A 250 kW motor drives a fan rotor through a flexible coupling; this part is the half on the motor's shaft. The shaft end is 80 mm in diameter and 170 mm long, with a 22 mm wide key standing 5 mm proud. The half is fitted on site and must not creep along the shaft.

Opposite, 4 mm away, is the other half's face. From it stand 16 pins, 14 mm thick, on a 150 mm circle. Each carries a polyurethane bush 28 mm long and 24.2 mm across its crown, and ends in a hexagon head 19 mm across flats. The bushes must be able to slide in this part as the shafts grow, and they carry it during transport.

It takes 1,613 Nm at 1,480 rpm, with a factor of 1.5. We build 40 a year.

With the factor of 1.5, each bush transmits 1.5 × 1,613 / 0.075 / 16 = 2,016 N. The flange is 24 mm thick, which with the 4 mm gap uses the bush's full 28 mm and gives 2,016 / (14 × 24) = 6 MPa. The holes are reamed to 24 mm, so each bush is squeezed 0.1 mm a side: it slides, yet carries the half in transport. The pin heads, 21.9 mm over their corners, pass through.

The half is turned from C45 and bored 80 mm for fitting on site, with a through keyway 5.4 mm deep. The boss is 120 mm across, leaving 14.6 mm over the keyway. An M10 set screw there, 60 mm from the boss's end, presses on the key and stops creep. At 140 mm long, the half sits flush with the shaft's tip and 30 mm short of its shoulder.

The flange is 180 mm across. That leaves only 3 mm of rim outside each hole and 5 mm between holes, its thinnest places.

CAD program (CadQuery, mm):

```python
"""Motor coupling."""

import cadquery as cq

SEAT_L = 140
EDGE = 1
MOUTH = 2.5
BOSS_D, BOSS_R, FLANGE_D = 120, 2, 180
BUSH_FLANGE_T = 24
PINS = 16
PIN_PCD = 150
BUSH_D = 24
HOLE_EDGE = 0.5
MOTOR_BORE = (80, 22, 5.4)  # flush with the tip of an IEC 60072 shaft end 80 x 170 (frame 315)
SET_M = 10
SET_AT = 60


def coupling_half(flange_t, hole, bore, key_w, keyway_depth):
    """Boss from z = 0, inner face at z = SEAT_L."""
    back = SEAT_L - flange_t
    body = (
        cq.Workplane("XZ")
        .moveTo(bore / 2 + MOUTH, 0)
        .lineTo(BOSS_D / 2 - EDGE, 0)
        .lineTo(BOSS_D / 2, EDGE)
        .lineTo(BOSS_D / 2, back - BOSS_R)
        .tangentArcPoint((BOSS_R, BOSS_R))
        .lineTo(FLANGE_D / 2 - EDGE, back)
        .lineTo(FLANGE_D / 2, back + EDGE)
        .lineTo(FLANGE_D / 2, SEAT_L - EDGE)
        .lineTo(FLANGE_D / 2 - EDGE, SEAT_L)
        .lineTo(bore / 2, SEAT_L)
        .lineTo(bore / 2, MOUTH)
        .close()
        .revolve(360, (0, 0), (0, 1))
    )
    keyway = cq.Workplane("XY").box(bore / 2 + keyway_depth, key_w, SEAT_L, centered=(False, True, False))
    return (
        body.cut(keyway)
        .faces(">Z")
        .workplane(origin=(0, 0, SEAT_L))
        .polarArray(PIN_PCD / 2, 0, 360, PINS)
        .cskHole(hole, hole + 2 * HOLE_EDGE, 90, flange_t)
    )


set_screw = cq.Workplane("YZ", origin=(0, 0, SET_AT)).circle(SET_M / 2).extrude(BOSS_D / 2)

result = coupling_half(BUSH_FLANGE_T, BUSH_D, *MOTOR_BORE).cut(set_screw)
```
